Air and oil from a vacuum pump, up to 90 m³/h at 0.6 bar gauge and 105 °C, enter this tank, which stores 1.9 litres of oil and lets clean air out. From the front face at mid width and foot level (x back, y away from the pump, z up), the pump's flange meets it at y -93, with M8 studs at x 160 ±52, z 105 ±64 round a 92 x 56 mm opening; two filters, 68 x 250 mm with 36 mm O-ring necks, go in from the front, a wire pad and a service cover with ten M6 screws from the back, and an M10x1 valve sucks drained oil back. A 200 mm fan turns about y -183, z 105 at x 17 to 53, two M8 feet sit at y 60, and 400 tanks a year, each under 20 kg, must avoid costly tooling. A sheet hood rests on lugs at x 34, 89 and 231, y -107, z 258.5, 257 and 258.5, with M6 screws in the last two; its front, at x 4 to 5.5, must stay off the fan. Each filter's cover takes four M6 screws on a 72 mm square, and the side away from the pump a G3/4 sight glass and an M16x1.5 drain plug.

A die for a part this large would cost too much for 400 a year, so the tank is sand cast round cores. It holds at least 3 litres of metal. That is 8 kg in aluminium but 21.6 kg in iron, over the limit, so I choose A356. Most walls are about 6 mm; the end frames are 20 mm thick for their M6 threads.

A 12 mm bulkhead at x = 274 holds the wire pad and the filters' seats. Air passes the pad, then enters the filters through their necks.

The mechanic can't see the filter seats. Two rails carry each filter with 0.8 mm of play, and a cone 2 mm wider all round than the seat catches its neck.

Drained oil must not leave with the air. The shelf under the inner filter lies 10 mm below the windows' sill and drains into a well. A hollow in the side leaves the fan 20 mm at shaft height.

The model, in FreeCAD:

```python
"""Tank."""

import math

import FreeCAD as App
import Part
from FreeCAD import Vector

AXIS_Z = 135
STAGE_X = 156
TANK_X = -4
TANK_Y = 183
FOOT_H = 30
FOOT_D = 40
STOCK, DRAFT, GASKET_T = 2.5, 1, 1
STAGE_L = 130
SIDE_FACE = 89
SIDE_H = 156
VALVE_POCKET = (92, 56, 9)
POCKET_Y = 2
TANK_L, TANK_W, TANK_H, TANK_R = 338, 180, 260, 6
RECESS_AT, RECESS_R = (9, 122), 112  # hollow for the fan, in the product's y and z
FILTER_Y = 45
FILTER_Z = 215
COVER_PITCH = 72
WALL, FRAME_T, FLOOR_Z, SILL_H, WELL_Y, WELL_Z, BULKHEAD_X, BULKHEAD_T = 6, 20, 5, 10, 22, 80, 274, 12
WINDOW = (72, 72, 20)
HATCH = (140, 214, 10)
HATCH_Z = 129
SILL_Z = FILTER_Z - WINDOW[1] / 2
SHELF_Z = SILL_Z - SILL_H  # the windows' sill keeps the oil on the shelf out of the exhaust
PAD_X, PAD_Y, PAD_Z = STAGE_X - TANK_X, SIDE_FACE + GASKET_T - TANK_Y, AXIS_Z - FOOT_H
FILTER_SEAT = 36
SEAT_L, SEAT_MOUTH, SEAT_CONE, RAIL_AT, RAIL_L, RAIL_H = 18, 40, 8, (26, -27.5), 220, 24  # two rails lead each filter to a 14 degree cone
HOOD_STOP_X, HOOD_STOP_Y = 3, 107  # a ledge in the hollow keeps the hood's front off the fan
DEMISTER_AT = (-26, 106)
DEMISTER = (80, 76, 25)
DEMISTER_SUNK = 3
PORT_SUNK, SIGHT_SEAT, DRAIN_SEAT = 1.5, 34, 22  # sight glass and drain
PLATE_AT = (314, 29)
PIN_X = 8
PIN_PITCH = 80
HOOD_T = 1.5
HOOD_SCREW_Y = 76
HOOD_SCREW_X = (STAGE_X - 71, STAGE_X + 71)
DIMPLE_H = 1.5
X, Y, Z = Vector(1, 0, 0), Vector(0, 1, 0), Vector(0, 0, 1)
BOTH = (-1, 1)


def square(pitch):
    return [(i * pitch / 2, j * pitch / 2) for i in BOTH for j in BOTH]


class Holes:
    def __init__(self, at, out, drill, depth, thread=0, pitch=0, tapped=0):
        self.at, self.out = at, out
        self.drill, self.depth = drill, depth
        self.thread, self.pitch, self.tapped = thread, pitch, tapped


STUDS_AT = [(i * 52, j * 64) for i in BOTH for j in BOTH]
SERVICE_AT = [(i * 79, HATCH_Z + j) for i in (-1, 0, 1) for j in (-116, -39, 39, 116) if i or abs(j) > HATCH[1] / 2]
BAFFLE_AT = [(0, j * 51) for j in BOTH]
COVER_TAPS = Holes([(0, s * FILTER_Y + u, FILTER_Z + v) for s in BOTH for u, v in square(COVER_PITCH)], -X, 5, 17, 6, 1, 14)
RETURN_PORT = Holes([(0, 40, WELL_Z + 6)], -X, 9, FRAME_T + 2, 10, 1, 12)
SERVICE_TAPS = Holes([(TANK_L, *p) for p in SERVICE_AT], X, 5, 15, 6, 1, 12)
BAFFLE_TAPS = Holes([(BULKHEAD_X + BULKHEAD_T, DEMISTER_AT[0] + u, DEMISTER_AT[1] + v) for u, v in BAFFLE_AT], X, 6.8, 18, 8, 1.25, 15)
STUD_TAPS = Holes([(PAD_X + u, PAD_Y, PAD_Z + v) for u, v in STUDS_AT], -Y, 6.8, 22, 8, 1.25, 18)
HOOD_TAPS = Holes([(x - TANK_X, HOOD_SCREW_Y - TANK_Y, TANK_H - HOOD_T - sunk) for x, sunk in zip(HOOD_SCREW_X, (DIMPLE_H, 0))], Z, 5, 24, 6, 1, 14)
HOOD_LUGS = [*HOOD_TAPS.at, (34, HOOD_SCREW_Y - TANK_Y, TANK_H - HOOD_T)]  # the hood only rests on the third
SIGHT_PORT = Holes([(230, TANK_W / 2 - PORT_SUNK, 42)], Y, 24.5, 21, 26.44, 1.814, 17)  # G 3/4
DRAIN_PORT = Holes([(180, TANK_W / 2 - PORT_SUNK, 14)], Y, 14.5, 20, 16, 1.5, 16)
TANK_FEET = Holes([(x, 60, 0) for x in (40, 298)], -Z, 6.8, 29, 8, 1.25, 25)
PIN_HOLES = Holes([(PLATE_AT[0] + PIN_X, PLATE_AT[1] + s * PIN_PITCH / 2, TANK_H) for s in BOTH], Z, 2, 6)


def bores(holes, d, depth):
    return [Part.makeCylinder(d / 2, depth, Vector(*p), -holes.out) for p in holes.at]


def drill(*sets):
    tools = []
    for holes in sets:
        tools += bores(holes, holes.drill, holes.depth)
        if holes.thread:  # with no pitch it is reamed
            tools += bores(holes, holes.thread, holes.tapped)
    return tools


def spot_face(holes, d, height=5):
    return [Part.makeCylinder(d / 2, height, Vector(*p), holes.out) for p in holes.at]


def rounded(points, r):
    """A closed wire with square corners, rounded to r."""
    corners = []
    for i, p in enumerate(points):
        a = (points[i - 1] - p).normalize()
        b = (points[(i + 1) % len(points)] - p).normalize()
        corners.append((p + a * r, p + (a + b) * (r * (1 - math.sqrt(0.5))), p + b * r))
    edges = []
    for i, corner in enumerate(corners):
        edges.append(Part.Arc(*corner).toShape())
        edges.append(Part.LineSegment(corner[2], corners[(i + 1) % len(corners)][0]).toShape())
    return Part.Wire(edges)


def rectangle(at, u, v):
    u, v = u * 0.5, v * 0.5
    return [at - u - v, at + u - v, at + u + v, at - u + v]


def block(at, u, v, r, along):
    return Part.Face(rounded(rectangle(at, u, v), r)).extrude(along)


def drafted(at, w, h, r, length, draft):
    """A rounded block that narrows towards the pump, -y."""
    inset = length * math.tan(math.radians(draft))
    root = rounded(rectangle(at, X * w, Z * h), r)
    tip = rounded(rectangle(at - Y * length, X * (w - 2 * inset), Z * (h - 2 * inset)), r - inset)
    return Part.makeLoft([root, tip], True, True)


def fan_room(grown):
    at = Vector(0, RECESS_AT[0] - TANK_Y, RECESS_AT[1] - FOOT_H)
    r = RECESS_R + grown
    drum = Part.makeCylinder(r, 66 + grown, at - X * 10, X)
    return drum.fuse(Part.makeCone(r, r - 40, 24, at + X * (56 + grown), X))


def tank_casting():
    """The outside, parted at mid width; top, front and back carry stock."""
    extra = STOCK + 1
    inset = TANK_W / 2 * math.tan(math.radians(DRAFT))
    low, right, top = -extra, TANK_L + extra, TANK_H + extra
    half = Part.makeWedge(low, 0, low, low + inset, low + inset,
                          right, TANK_W / 2, top, top - inset, right - inset)
    half = half.makeFillet(TANK_R, [e for e in half.Edges if e.CenterOfMass.y > 1])
    casting = half.fuse(half.mirror(Vector(), Y)).removeSplitter()
    casting = casting.cut(fan_room(0))
    ledge = drafted(Vector(HOOD_STOP_X - TANK_X + 7 / 2, HOOD_STOP_Y + 18 - TANK_Y, RECESS_AT[1] - FOOT_H),
                    7, 60, 2, 18, DRAFT)  # ledge behind the hood's front
    pad = drafted(Vector(PAD_X, -TANK_W / 2, PAD_Z), STAGE_L + 4, SIDE_H, 8,
                  STOCK - PAD_Y - TANK_W / 2, 10)  # pad for the cylinder
    lugs = [drafted(Vector(x, WALL - TANK_W / 2, TANK_H - 9), 24, 20, 3, 34, DRAFT)
            for x, _, _ in HOOD_LUGS]  # lugs for the hood
    return casting.multiFuse([ledge, pad, *lugs]).removeSplitter()


def tank_core():
    """The inside: sump, filter chamber with its oil well, and the room behind the bulkhead."""
    half, top, back = TANK_W / 2 - WALL, TANK_H - WALL, BULKHEAD_X + BULKHEAD_T
    sump = [(-half, FLOOR_Z), (half, FLOOR_Z), (half, WELL_Z - WALL), (WELL_Y - WALL, WELL_Z - WALL), (WELL_Y - WALL, SHELF_Z - WALL), (-half, SHELF_Z - WALL)]
    chamber = [(-half, SHELF_Z), (WELL_Y, SHELF_Z), (WELL_Y, WELL_Z), (half, WELL_Z), (half, top), (-half, top)]
    alcove = [(WELL_Y, WELL_Z + 15), (half, WELL_Z + 15), (half, SILL_Z - 7), (WELL_Y, SILL_Z - 7)]  # thins the front wall
    rear = [(-half, FLOOR_Z), (half, FLOOR_Z), (half, top), (-half, top)]
    ways = [(TANK_L - FRAME_T, FRAME_T, [(0, HATCH_Z)], HATCH),
            (0, FRAME_T, [(s * FILTER_Y, FILTER_Z) for s in BOTH], WINDOW),
            (BULKHEAD_X, BULKHEAD_T, [DEMISTER_AT], (64, 60, 8)),
            (back - DEMISTER_SUNK, DEMISTER_SUNK, [DEMISTER_AT], (*DEMISTER[:2], 4)),
            (BULKHEAD_X - 3, BULKHEAD_T + 6, [(DEMISTER_AT[0], FLOOR_Z + 11)], (80, 22, 5))]  # under the oil
    spaces = []
    for outline, start, end in (sump, WALL, BULKHEAD_X), (chamber, FRAME_T, BULKHEAD_X), (alcove, WALL, FRAME_T + 6), (rear, back, TANK_L - FRAME_T):
        section = rounded([Vector(start, y, z) for y, z in outline], 5)
        room = Part.Face(section).extrude(X * (end - start))
        spaces.append(room.makeFillet(2.5, [e for e in room.Edges if e.BoundBox.XLength < 1]))
    for start, length, places, (w, h, r) in ways:
        for y, z in places:
            spaces.append(block(Vector(start, y, z), Y * w, Z * h, r, X * length))
    w, h, r = VALVE_POCKET
    spaces.append(block(Vector(PAD_X, -half, PAD_Z + POCKET_Y), X * w, Z * h, r, Y * (PAD_Y + half)))
    core = spaces[0].multiFuse(spaces[1:]).removeSplitter()

    solids = [Part.makeCylinder(FILTER_SEAT / 2 + WALL, SEAT_L, Vector(BULKHEAD_X, s * FILTER_Y, FILTER_Z), X)
              for s in BOTH]  # bosses for the filters' seats
    r = WALL / 2
    crest = Part.Arc(Vector(0, -r, 0), Vector(0, 0, r), Vector(0, r, 0)).toShape()
    sides = Part.makePolygon([Vector(0, r, 0), Vector(0, r, -RAIL_H), Vector(0, -r, -RAIL_H), Vector(0, -r, 0)])
    rail = Part.Face(Part.Wire([crest, *sides.Edges])).extrude(X * RAIL_L)  # oil drains past their far ends
    for y in [i * FILTER_Y + j * RAIL_AT[0] for i in BOTH for j in BOTH]:
        turn = 90 if y > WELL_Y else 0  # over the well, a rail stands on the side wall
        place = App.Placement(Vector(FRAME_T, y, FILTER_Z + RAIL_AT[1]), App.Rotation(X, turn))
        solids.append(rail.transformed(place.toMatrix()))
    solids.append(fan_room(WALL))
    for holes, depth in (STUD_TAPS, 28), (TANK_FEET, 35), (SIGHT_PORT, 13), (DRAIN_PORT, 13):
        solids += bores(holes, holes.thread + 12, depth)  # bosses
    for solid in solids:
        core = core.cut(solid)
    return core.removeSplitter()


tank = tank_casting().common(Part.makeBox(TANK_L, 2 * TANK_W, TANK_H + 10, Vector(0, -TANK_W, -10)))
tank = tank.cut(Part.makeBox(STAGE_L + 6, 2 * STOCK, SIDE_H + 2,
                             Vector(PAD_X - STAGE_L / 2 - 3, PAD_Y - 2 * STOCK, PAD_Z - SIDE_H / 2 - 1)))
tank = tank.cut(tank_core())
cuts = []
for s in BOTH:
    seat = Vector(BULKHEAD_X, s * FILTER_Y, FILTER_Z)
    cuts.append(Part.makeCylinder(FILTER_SEAT / 2, SEAT_L, seat, X))
    cuts.append(Part.makeCone(SEAT_MOUTH / 2, FILTER_SEAT / 2, SEAT_CONE, seat, X))
for x, y, z in HOOD_LUGS:
    cuts.append(Part.makeBox(30, 32, 6, Vector(x - 15, y - 16, z)))
for holes, d in (TANK_FEET, FOOT_D + 2), (SIGHT_PORT, SIGHT_SEAT), (DRAIN_PORT, DRAIN_SEAT):
    cuts += spot_face(holes, d)
cuts += drill(COVER_TAPS, RETURN_PORT, SERVICE_TAPS, BAFFLE_TAPS, STUD_TAPS, HOOD_TAPS, SIGHT_PORT, DRAIN_PORT, TANK_FEET, PIN_HOLES)
for tool in cuts:
    tank = tank.cut(tool)

result = tank.removeSplitter()
Part.show(result)
```
